- Closes the cable end of a linear-motor bed and holds the shock absorber for that end of the stroke.
- Datum: the bed's centre line and back face. The bed is 100 mm wide, with M4 threads in its end at ±42 mm, 15 mm up.
- Two 8 mm motor cables come out 17 mm up, at 3 and 19 mm to the same side of the centre line.
- The absorber has an M10 x 1 body and a 6 mm plunger. It must meet the slide's end face, which is 40 mm wide from 31 to 35 mm up and 68 mm wide from 35 to 45 mm.
- A plate on the slide sweeps over the cap at 45 mm.
- Impact: up to 3.8 J over 8 mm.
- 40 a year.

The impact sets the thickness. 3.8 J over 8 mm is 475 N on average. Between screws 84 mm apart that makes 475 x 84/4 = 10,000 N mm. On the line of the absorber only 25 mm of height remain beside the holes, so a 6 mm plate sees 10,000/(25 x 6²/6) = 67 MPa. 6061-T6 takes that several times over, and 6 mm also gives the M10 x 1 thread six turns.

The absorber sits 36 mm up, where its whole plunger lands on the slide. I put it in line with one cable, 3 mm off centre. Between the two holes stay 9.5 mm of metal.

The cap is 44 mm high, 1 mm under the sweeping plate. The cable holes are 9 mm, for an easy pass. Countersunk screws keep the outside flat. It is milled from plate, with its upper corners rounded by 2 mm, and anodised red.

CAD program (CadQuery, mm):

```python
"""Cable cap. x runs across from the bed's centre line, y up from its back face, z outward from its end."""

import cadquery as cq

CLEAR = {3: 3.4, 4: 4.5, 5: 5.5, 6: 6.6}
COUNTERSINK = {4: 9.2}

AXIS_W = 100
CAP_T = 6
BEAM_CAP_H = 44
CAP_HOLES = [(-84 / 2, 15), (84 / 2, 15)]
CAP_CABLES, MOTOR_CABLE_D = [(-3, 17), (-19, 17)], 8
CAP_ABSORBER = (CAP_CABLES[0][0], 36)  # above the cable nearer the centre line
ABSORBER_THREAD = 10

cap = (
    cq.Workplane("XY")
    .box(AXIS_W, BEAM_CAP_H, CAP_T, centered=(True, False, False))
    .edges("|Z and >Y")
    .fillet(2)
    .faces(">Z")
    .workplane(origin=(0, 0, CAP_T))
    .pushPoints(CAP_HOLES)
    .cskHole(CLEAR[4], COUNTERSINK[4], 90)
    .pushPoints([CAP_ABSORBER])
    .hole(ABSORBER_THREAD)
    .pushPoints(CAP_CABLES)
    .hole(MOTOR_CABLE_D + 1)
)

result = cap
```
